The last reduction of a small servo is driven by this pinion, which hangs from a steel wheel and turns on a fixed pin. Depths are measured down from the top of that wheel's web, in mm.

- Wheel: hardened steel, bore 8.4, web from 0 to 1.8. It delivers 0.52 N m.
- Output gear: steel, 29 teeth, module 0.5, 20°, shift −0.6, depths 2.1 to 7.5, centres 11.5. Ratio 29:17, tooth force 121 N.
- Pin: hardened, 2.0 diameter; total side force 187 N.
- A bronze bush, 4 across, faces down 1.1 above the web. Another gear on the same pin ends at depth 5.8.
- A gear hub 8 across turns 9.45 away.
- Slow running, greased, −15 to 70 °C. 30,000 a year.

With 121 N at the teeth, this is the train's most heavily loaded pinion. It is turned from 42CrMo4, hobbed and hardened. Seventeen teeth with a shift of +0.6 balance the output gear's −0.6, keep the centres at 11.5 mm and give strong roots. The outside is 10.1 mm, 0.4 mm clear of the neighbouring hub.

The teeth are turned down to 8.42 mm over the 1.8 mm web and pressed in by 0.02 mm. Full teeth continue for 4.0 mm, of which 3.7 mm meet the output gear.

A collar 3.6 mm across rises 0.9 mm above the web toward the bush. It leaves 0.2 mm of end play and keeps the wheel from rubbing overhead. It also lengthens the bearing on the pin to 6.7 mm, so the pressure is 187 / (2 × 6.7) = 14 MPa. The bore is 2.03 mm, with room for movement in the quench.

The part in CadQuery (millimetres):

```python
"""Third pinion, drawn upside down: z is the depth below the top of the wheel's web, so the collar lies at negative z."""

import math
import cadquery as cq

pressure_angle = 20
backlash = 0.015  # off each gear; with the play on the pins, 1.1 degrees at the output
pinion_3 = (0.5, 17, 0.6, 0)  # module, teeth, shift, topping


def tip_d(gear):
    module, teeth, shift, topping = gear
    return module * (teeth + 2 + 2 * shift - 2 * topping)


centre_bore = 2.03
edge_break = 0.1
lead_in = 0.3
gear_1_z = 15.2
pinion_1_l = 3.2
wheel_3_z = 22.4
wheel_3_bore = 8.4
web_t = 1.8
thrust_d = 3.6
thrust_h = 0.9
steel_press = 0.02
shank_3_d = wheel_3_bore + steel_press
pinion_3_z = gear_1_z + pinion_1_l


def polar(radius, angle):
    return radius * math.cos(angle), radius * math.sin(angle)


def tooth_gaps(gear, length):
    """The involute gaps between the teeth, with a tooth standing on +X."""
    m, z, x, _ = gear
    pressure = math.radians(pressure_angle)
    base, root, rim = m * z / 2 * math.cos(pressure), m * (z / 2 - 1.25 + x), tip_d(gear) / 2 + 0.1 * m
    half_tooth = (math.pi / 2 + 2 * x * math.tan(pressure) - backlash / m) / z

    def flank(radius, side):
        roll = math.acos(min(base / radius, 1))
        return polar(radius, side * (math.pi / z - half_tooth - math.tan(pressure) + pressure + math.tan(roll) - roll))

    foot = root + 0.2 * m  # where the rounded root meets the flank
    middle = (foot + rim) / 2
    gap = (
        cq.Workplane("XY")
        .moveTo(*flank(foot, -1))
        .threePointArc((root, 0), flank(foot, 1))
        .threePointArc(flank(middle, 1), flank(rim, 1))
        .lineTo(rim + m, 0)
        .lineTo(*flank(rim, -1))
        .threePointArc(flank(middle, -1), flank(foot, -1))
        .close()
        .extrude(length)
        .val()
    )
    return cq.Workplane("XY").polarArray(0, 180 / z, 360, z).eachpoint(lambda place: gap.moved(place))


def pinion_outline(gear, bore, length, shank_d, shank_l):
    """The shank stands on z = 0, with a lead-in for the press."""
    r, s, b, c = tip_d(gear) / 2, shank_d / 2, bore / 2, edge_break
    return [(b, 0), (s - c, 0), (s, lead_in), (s, shank_l), (r, shank_l), (r, length - c), (r - c, length), (b, length)]


pinion_3_l = wheel_3_z + web_t - pinion_3_z
pinion_3_outline = [(centre_bore / 2, -thrust_h), (thrust_d / 2, -thrust_h), (thrust_d / 2, 0)] + pinion_outline(pinion_3, centre_bore, pinion_3_l, shank_3_d, web_t)[1:]

result = (
    cq.Workplane("XZ")
    .polyline(pinion_3_outline)
    .close()
    .revolve(360, (0, 0, 0), (0, 1, 0))
    .cut(tooth_gaps(pinion_3, pinion_3_l))
)
```
